This plate closes the back of a robot's base and carries the box with its electrical sockets. Positions are from the centre of the base's opening, x sideways and y up.

- Base: opening 84 x 90 mm, six M4 threads at x = ±49, y = -32, 2 and 36. The flat wall allows a plate of up to 111 x 120 mm.
- Socket box: footprint 84 x 92 mm, centred at (0, -3). Four M3 screws come through it from outside at x = ±37.5, y = -44.5 and 38.5.
- Two cable glands that seal and grip the leads: male M16 x 1.5 at (24, -19) and M12 x 1.5 at (-30, -28.5).
- A battery holder, 18 mm in diameter, passes through at (-4, -33).
- Loads: tugs on the leads and on the plugs outside.
- The box is wired on the bench and then fitted to the base as one unit.

Box and panel have to become one unit before they meet the base. Nuts for the box's screws would sit behind the panel, where the lower two would overlap the edge of the base's opening by over 2 mm and hold the panel off its seat. So the panel itself carries the threads for the box, and also those for both glands, which saves their locknuts.

That sets the thickness. In 4 mm, an M3 thread has eight turns and the M16 gland has 2.7. A 2 mm sheet would leave the gland little more than one. I take 5052 aluminium, laser-cut, then drilled and tapped in a jig. It is painted except where it seats on the base.

The plate is 108 x 110 mm with 6 mm corners. Its six 4.5 mm holes for the base lie outside the box's footprint, so those screws go in last, with the box already on. The battery holder passes through a 19 mm hole with 0.5 mm clearance all round.

The model, in FreeCAD:

```python
"""Rear panel."""

import FreeCAD as App
import Part
from FreeCAD import Vector

CLEAR = {2.5: 2.9, 3: 3.4, 4: 4.5, 5: 5.5, 8: 9}


def grid(xs, ys):
    return tuple((x, y) for x in xs for y in ys)


def moved(points, x, y):
    return tuple((a + x, b + y) for a, b in points)


PANEL = (108, 110, 6)
PANEL_T = 4
PANEL_HOLES = grid((-49, 49), (-32, 2, 36))
HOUSING_Y = -3
HOUSING_HOLES = grid((-37.5, 37.5), (-41.5, 41.5))
# Glands: m, across, high, cable, at (in the panel)
POWER_GLAND = (16, 19, 23, 8, (24, -19))
TRUNK_GLAND = (12, 15, 20, 3.8, (-30, -28.5))
HOLDER = (18, 60)
HOLDER_AT = (-4, -30)


def panel(w, h, r, t):
    """A plate centred on the origin, with rounded corners."""
    box = Part.makeBox(w, h, t, Vector(-w / 2, -h / 2, 0))
    return box.makeFillet(r, [e for e in box.Edges if e.BoundBox.ZLength > t / 2])


def bore(d, z0, z1, at):
    return [Part.makeCylinder(d / 2, z1 - z0, Vector(x, y, z0)) for x, y in at]


plate = panel(*PANEL, PANEL_T)
holes = bore(CLEAR[4], 0, PANEL_T, PANEL_HOLES)
holes += bore(3, 0, PANEL_T, moved(HOUSING_HOLES, 0, HOUSING_Y))
holes += bore(HOLDER[0] + 1, 0, PANEL_T, moved([HOLDER_AT], 0, HOUSING_Y))
for m, across, high, cable, at in (POWER_GLAND, TRUNK_GLAND):
    holes += bore(m, 0, PANEL_T, [at])

result = plate.cut(holes)
Part.show(result)
```
